Design the link between a palletizing robot's shoulder (J2) and elbow (J3), 300 a year.

Datum: the J2 axis is y, pointing left; z runs up the link. J3 is parallel, at z = 890.

- J2's output: 245 mm across, face at y = 95, 20 M12 threads on 205 mm. Its case ends at y = 66; beyond 163 mm from the axis the shoulder's hub ends at y = 44.
- J3's output: 170 mm across, face at y = 147, 12 M12 threads on 135 mm. Its case ends at y = 134; its screw heads reach y = 126 within 120 mm of J3, and apart from the buffers and their block the elbow turns at y below 118 elsewhere.
- The link closes both reducers' grease rooms, on O-rings of 181 and 111 mm bore in the output faces.
- Shoulder buffers, 40 mm square on lugs that reach y = 85, centre 188 mm from J2 at y = 65, with faces at −101.6° and 156.6° from upright. They must be met at −85.6° and 140.6°, with 42 kN.
- Elbow buffers reach y = 149 and land 140 mm from J3, 72 mm either side of the centreline, with 26 kN.
- Peak torque: 7,840 N m at J2, 3,690 at J3.
- A 27 mm bundle of leads passes along it, guarded.
- For mastering, a 6 mm gauge pin along y enters the link at each axis's zero: from the shoulder's lug, which ends at y = 19, at x = 0, z = 181; from the elbow's, which ends at y = 92, at x = 10, z = 749 (x points forward).
- An M8 screw earths the link.

Both outputs face left, so the arm stands wholly on that side and is screwed on from its own outer side. Deep round recesses let the screws in. A hollow joins them and carries the leads.

Strength is easy: even a plain box of 180 × 120 mm with 12 mm walls would see 25 MPa at 7,840 N m. The size serves stiffness and the two hubs. Ductile iron, sand-cast on its edge with three cores, makes the hollow and the bowed outside in one piece, and suits 300 a year.

The underside slopes from y = 86 at the shoulder to 128 from mid-length on, clear of what turns at the elbow. The floors behind the seats are 30 and 23 mm thick, with M10 grease ports.

A block on the shoulder hub spans 16° each way, exactly the angle between buffer and end of travel. Notches with floors 72 mm off the centreline take the elbow's buffers. Seats and holes are machined from both sides.

CAD program (CadQuery, mm):

```python
"""Upper arm."""

import math
import cadquery as cq

ARM_LENGTH = 890
THREADS = {3: (0.5, 3.4), 4: (0.7, 4.5), 5: (0.8, 5.5), 6: (1, 6.6), 8: (1.25, 9), 10: (1.5, 11), 12: (1.75, 13.5)}  # pitch, clear; ISO 4762, ISO 273
PIN, PIN_DEPTH = 6, 8  # mastering: each axis has a reamed hole on both its links, and the gauge's pin enters both at one angle only
PORT = 10
PORT_PITCH = 1
PORT_SEAT = (20, 2)  # DIN 3852-1: the spot face of a port in a cast skin
LEAD_IN = 0.8
EDGE_BREAK = 0.4  # on the cut edges that a hand or a lead meets
DRAFT = 1.5
J2_UNIT = dict(out_d=245, out=79, out_circle=205, out_screw=12, out_count=20)
J3_UNIT = dict(out_d=170, out=55, out_circle=135, out_screw=12, out_count=12)
J2_SEAT_Y = 16
J2_PIN_R = 181
SHOULDER_R, ELBOW_R, SHOULDER_Y, ELBOW_Y, FLANK_LEAN, HUB_INSET = 162, 123, 70, 137, 3, 0.3
FLANK = [(130, 165), (111, 320), (103, 520), (107, 720)]  # half width, z
CROWN, CROWN_R, ARM_EDGE = [(-170, 198), (0, 230), (200, 252), (420, 258), (640, 250), (840, 229), (1020, 200)], 900, 15  # z, y
BELLY = [(-170, 86), (135, 86), (410, 128), (1020, 128)]  # z, y
BEVELS = [(20, 127, 70, 0.27), (300, 96, 112, 0.2), (580, 82, 128, 0.29), (860, 84, 128, 0.75)]  # z, where the bevel leaves the belly (x, y), its lean
HOLLOW = [(70, 88, 92, 128, 218), (260, 88, 96, 124, 236), (450, 78, 85, 140, 240), (640, 68, 85, 142, 232), (830, 56, 68, 172, 213)]  # z, half widths, y
SHOULDER_RECESS, ELBOW_RECESS = (128, 190, 125), (97, 142, 170)  # radius, its tip, y of its floor
STOP_NOTCH = (72, 152, 690, 800)  # where J3's buffers land: x of its floor, y of its side, z of its ends
BLOCK_R, BLOCK_Y, BLOCK_ANGLE = (166, 208), 47, 16
ARM_RELIEF, ARM_PORTS, ARM_CLIPS, SPOT = 12, (58, 34), ((62, 39), (-28, 27)), 3  # clips: how far along, height of the boss
ARM_EARTH = (36, 30)
J3_SEAT_Y = 92
J3_PIN = (10, -141)
CLIP_T = 1.5
BUNDLE_CLIP = 30


def polar(r, angle):
    return r * math.cos(math.radians(angle)), r * math.sin(math.radians(angle))


def circle_of(d, count, start=0.0):
    return [polar(d / 2, start + 360 * k / count) for k in range(count)]


def on_z(z=0.0, x=0.0, y=0.0, way=1):
    """A face at that height, looking up or down. Its u is x."""
    return cq.Plane((x, y, z), (1, 0, 0), (0, 0, way))


def on_y(y=0.0, x=0.0, z=0.0, way=-1):
    """A face looking along y. Its u is x; looking to -y its v is z."""
    return cq.Plane((x, y, z), (1, 0, 0), (0, way, 0))


def on_x(x=0.0, y=0.0, z=0.0, way=1):
    """A face looking along x. Its u is y; looking to +x its v is z."""
    return cq.Plane((x, y, z), (0, 1, 0), (way, 0, 0))


def outline(plane, points):
    """A closed wire through corners (u, v) or (u, v, radius)."""
    wire = cq.Wire.makePolygon([cq.Vector(*p[:2]) for p in points], close=True)
    for u, v, *r in points:
        if r:
            corner = min(wire.Vertices(), key=lambda p: (p.Center() - cq.Vector(u, v)).Length)
            wire = wire.fillet2D(r[0], [corner])
    return cq.Workplane(plane).newObject([wire.moved(cq.Location(plane))]).toPending()


def turned(profile, plane=cq.Plane.XY(), angle=360):
    """Revolves corners (radius, height) about the plane's normal."""
    section = cq.Plane(plane.origin, plane.xDir, -plane.yDir)
    return outline(section, profile).revolve(angle, (0, 0, 0), (0, 1, 0))


def solid(side):
    return [(0, side[0][1]), *side, (0, side[-1][1])]


def cut_seats(body, *seats):
    """Bores with a flat floor and a lead-in."""
    for face, d, depth in seats:
        body = body.cut(turned([(0, 0), (d / 2 + LEAD_IN, 0), (d / 2, -LEAD_IN), (d / 2, -depth), (0, -depth)], face))
    return body


def break_rims(body, *rims):
    """Breaks round edges between two angles; the face looks into the metal."""
    for face, r, start, end in rims:
        tool = turned([(r - EDGE_BREAK, 0), (r + EDGE_BREAK, 0), (r + EDGE_BREAK, 2 * EDGE_BREAK)], face, end - start)
        body = body.cut(tool.rotate(face.origin, face.origin + face.zDir, start))
    return body


class Holes:
    """Equal holes at spots of a face. kind: drill, tap or ream. sunk: a counterbore's diameter and depth."""

    def __init__(self, face, spots, d, depth, kind="drill", through=True, sunk=None, pitch=None):
        self.face, self.spots, self.d, self.depth = face, spots, d, depth
        self.kind, self.through, self.sunk, self.pitch = kind, through, sunk, pitch

    def places(self):
        return [cq.Location(self.face) * cq.Location(cq.Vector(u, v, 0)) for u, v in self.spots]

    def lead(self):
        return self.pitch or THREADS[self.d][0]

    def core(self):
        """The drill, and how deep it goes in a blind hole."""
        if self.kind == "tap":
            return round(self.d - self.lead() + 0.001, 1), self.depth + 2.5 * self.lead()
        return (round(self.d - 0.3, 1), self.depth + 0.5) if self.kind == "ream" else (self.d, self.depth)


def clear(face, spots, size, depth, **more):
    return Holes(face, spots, THREADS[size][1], depth, **more)


def tapped(face, spots, size, depth, through=False, **more):
    return Holes(face, spots, size, depth, "tap", through, **more)


def ports(face, spots, depth, through=True, **more):
    return Holes(face, spots, PORT, depth, "tap", through, pitch=PORT_PITCH, **more)


def reamed(face, spots, d=PIN, depth=PIN_DEPTH, through=False, **more):
    return Holes(face, spots, d, depth, "ream", through, **more)


def cut_holes(body, *sets):
    for h in sets:
        r = h.d / 2
        side = [(h.sunk[0] / 2, 0), (h.sunk[0] / 2, -h.sunk[1]), (r, -h.sunk[1])] if h.sunk else [(r, 0)]
        if not h.through:
            core, deep = h.core()
            side += [(r, -h.depth), *[(core / 2, -h.depth), (core / 2, -deep)] * (core < h.d), (0, -deep - 0.18 * core)]
        else:
            side += [(r, -h.depth), (0, -h.depth)]
        tool = turned([(0, 0), *side]).val()
        body = body.cut(cq.Workplane().newObject([tool.moved(p) for p in h.places()]))
    return body


def clip_centre(d):
    """Where the cable lies in a clip whose screw stands at the origin; it runs along y."""
    return d / 2 + 10, 0, d / 2 + CLIP_T


def out_spots(u):
    return circle_of(u["out_circle"], u["out_count"], 180 / u["out_count"])


ARM_HUBS = [(0, SHOULDER_Y, J2_SEAT_Y + J2_UNIT["out"], J2_UNIT, SHOULDER_RECESS, ARM_PORTS[0]),
            (ARM_LENGTH, ELBOW_Y, J3_SEAT_Y + J3_UNIT["out"], J3_UNIT, ELBOW_RECESS, ARM_PORTS[1])]  # z, y of its face, y of the carrier's seat, ...
ARM_SEATS = [(on_y(face, 0, z), u["out_d"], seat - face) for z, face, seat, u, recess, port in ARM_HUBS]  # face, diameter, depth
ARM_RIMS = [(on_y(SHOULDER_Y, way=1), SHOULDER_R - HUB_INSET, BLOCK_ANGLE - 87, 267 - BLOCK_ANGLE),
            (on_y(ELBOW_Y, 0, ARM_LENGTH, 1), ELBOW_R - (ELBOW_Y - SHOULDER_Y) * math.tan(math.radians(FLANK_LEAN)), -186, 6)]  # face, radius, start, end
ARM_HOLES = {}
for name, (z, face, seat, u, (r, tip, floor), port), (along, boss) in zip(("J2", "J3"), ARM_HUBS, ARM_CLIPS):
    ARM_HOLES[name] = clear(on_y(floor, 0, z, 1), out_spots(u), u["out_screw"], floor - seat, sunk=(21, SPOT))
    ARM_HOLES[name + " ports"] = ports(on_y(floor, 0, z, 1), [(port, 0), (-port, 0)], floor - seat - SPOT, sunk=PORT_SEAT)
    ARM_HOLES[name + " clip"] = tapped(on_y(floor + boss, 0, z, 1), [(-clip_centre(BUNDLE_CLIP)[0], -along)], 6, 12)
ARM_HOLES["earth"] = tapped(on_y(SHOULDER_RECESS[2], *ARM_EARTH, 1), [(0, 0)], 8, 12)
ARM_HOLES["J2 pin"] = reamed(on_y(BLOCK_Y), [(0, J2_PIN_R)])
ARM_HOLES["J3 pin"] = reamed(on_y(BELLY[-1][1], 0, ARM_LENGTH), [J3_PIN])


def crown_section(z, y):
    x = SHOULDER_R + 10
    edge = y - x * x / (2 * CROWN_R)
    return cq.Workplane(on_z(z)).moveTo(-x, edge).threePointArc((0, y), (x, edge)).lineTo(x, 0).lineTo(-x, 0).close().val()


def teardrop(plane, r, tip):
    """A round recess that runs out to a point along the arm."""
    small = 9
    lean = math.degrees(math.asin((r - small) / tip))
    (a, b), (c, d) = polar(r, lean), polar(small, lean)
    return (
        cq.Workplane(plane)
        .moveTo(-a, b)
        .threePointArc((0, -r), (a, b))
        .lineTo(c, tip + d)
        .threePointArc((0, tip + small), (-c, tip + d))
        .close()
    )


def arm_outline(y):
    """The arm as seen from the side; its flanks lean in toward the crown."""
    inset = (y - SHOULDER_Y) * math.tan(math.radians(FLANK_LEAN))
    big, small = SHOULDER_R - inset, ELBOW_R - inset
    low, high = polar(big, 14), (polar(small, -7)[0], ARM_LENGTH + polar(small, -7)[1])
    flank = [low, *[(x - inset, z) for x, z in FLANK], high]
    (u0, v0), (u1, v1) = polar(1, 104), polar(1, 83)
    return (
        cq.Workplane(on_y(y))
        .spline(flank, tangents=[(u0, v0), (u1, v1)])
        .threePointArc((0, ARM_LENGTH + small), (-high[0], high[1]))
        .spline([(-x, z) for x, z in flank], tangents=[(-u0, v0), (-u1, v1)])
        .moveTo(-low[0], low[1])
        .threePointArc((0, -big), low)
        .wire()
        .val()
    )


def arm_body():
    x = SHOULDER_R + 10
    lean = x * math.tan(math.radians(1))
    floor, notch_y, notch_from, notch_to = STOP_NOTCH
    body = cq.Workplane(obj=cq.Solid.makeLoft([arm_outline(SHOULDER_Y), arm_outline(290)], True))
    body = body.intersect(cq.Workplane(obj=cq.Solid.makeLoft([crown_section(*row) for row in CROWN])))
    body = body.edges().filter(lambda e: all(e.positionAt(t).y > 180 for t in (0, 0.3, 0.7, 1))).fillet(ARM_EDGE)

    belly = [cq.Wire.makePolygon([cq.Vector(*p) for p in ((-x, 0, z), (x, 0, z), (x, y + lean, z), (0, y, z), (-x, y + lean, z))], close=True) for z, y in BELLY]
    body = body.cut(cq.Workplane(obj=cq.Solid.makeLoft(belly, True)))
    for side in (1, -1):
        bevel = [cq.Wire.makePolygon([cq.Vector(side * (u - 20 * k), y - 20, z), cq.Vector(side * 260, y - 20, z), cq.Vector(side * (u + 130 * k), y + 130, z)], close=True)
                 for z, u, y, k in BEVELS]
        body = body.cut(cq.Workplane(obj=cq.Solid.makeLoft(bevel)))

    notch_low = BELLY[-1][1] - 10
    notch = outline(on_x(floor), [(notch_low, notch_from, 5), (notch_y, notch_from, 5), (notch_y, notch_to, 5), (notch_low, notch_to, 5)]).extrude(50, taper=-DRAFT)
    body = body.cut(notch).cut(notch.mirror("YZ"))

    for z, r, y0, y1 in ((0, SHOULDER_R, SHOULDER_Y, 175), (ARM_LENGTH, ELBOW_R, BELLY[-1][1] + 4, 180)):  # hubs
        body = body.union(turned(solid([(r - HUB_INSET - (y - SHOULDER_Y) * math.tan(math.radians(FLANK_LEAN)), y) for y in (y0, y1)]), on_y(0, 0, z, 1)))

    inner, outer = BLOCK_R  # the block that meets the shoulder's buffers
    block = (
        outline(on_x(), [(BLOCK_Y, inner + 1), (BLOCK_Y, outer - 14, 3), (100, outer + 4), (100, inner - 12), (SHOULDER_Y + 1, inner - 12), (SHOULDER_Y + 1, inner)])
        .revolve(2 * BLOCK_ANGLE, (0, 0, 0), (1, 0, 0))
        .rotate((0, 0, 0), (0, 1, 0), -BLOCK_ANGLE)
    )
    return body.union(block)


def arm_room():
    """The two recesses and the hollow between them, which the harness runs through."""
    sections = [outline(on_z(z), [(-a, y0, 14), (a, y0, 14), (b, y1, 14), (-b, y1, 14)]).val() for z, a, b, y0, y1 in HOLLOW]
    room = cq.Workplane(obj=cq.Solid.makeLoft(sections))
    for (z, face, seat, u, (r, tip, floor), port), way in zip(ARM_HUBS, (1, -1)):
        room = room.union(turned([(0, floor), (r - 3, floor, 6), (r - 1, floor + 30), (0, floor + 30)], on_y(0, 0, z, 1)))
        room = room.union(teardrop(on_y(floor + 22, 0, z, -way), r, tip).extrude(-way * (280 - floor - 22)))
    for name, (along, boss) in zip(("J2 clip", "J3 clip"), ARM_CLIPS):
        room = room.cut(turned([(0, 0), (10, 0), (12, -boss - 1), (0, -boss - 1)], cq.Plane(ARM_HOLES[name].places()[0])))
    return room


def arm_reliefs():
    """The cast hollows under the carriers' seats."""
    reliefs = []
    for z, face, seat, u, recess, port in ARM_HUBS:
        middle = u["out_circle"] / 2 - 15
        wide = u["out_d"] / 2 - 3
        reliefs.append(turned([(0, face - 12), (wide, face - 12), (wide, seat - 3), (middle, seat - 3), (middle - 2, seat + SPOT + 2), (0, seat + SPOT + 2)], on_y(0, 0, z, 1)))
    return reliefs


arm = arm_body().cut(arm_room())
for relief in arm_reliefs():
    arm = arm.cut(relief)
arm = arm.cut(cq.Workplane(on_y(ELBOW_Y, 0, ARM_LENGTH)).circle(ELBOW_R + 4).extrude(ARM_RELIEF))
arm = break_rims(arm, *ARM_RIMS)
arm = cut_seats(arm, *ARM_SEATS)
arm = cut_holes(arm, *ARM_HOLES.values())

result = arm
```
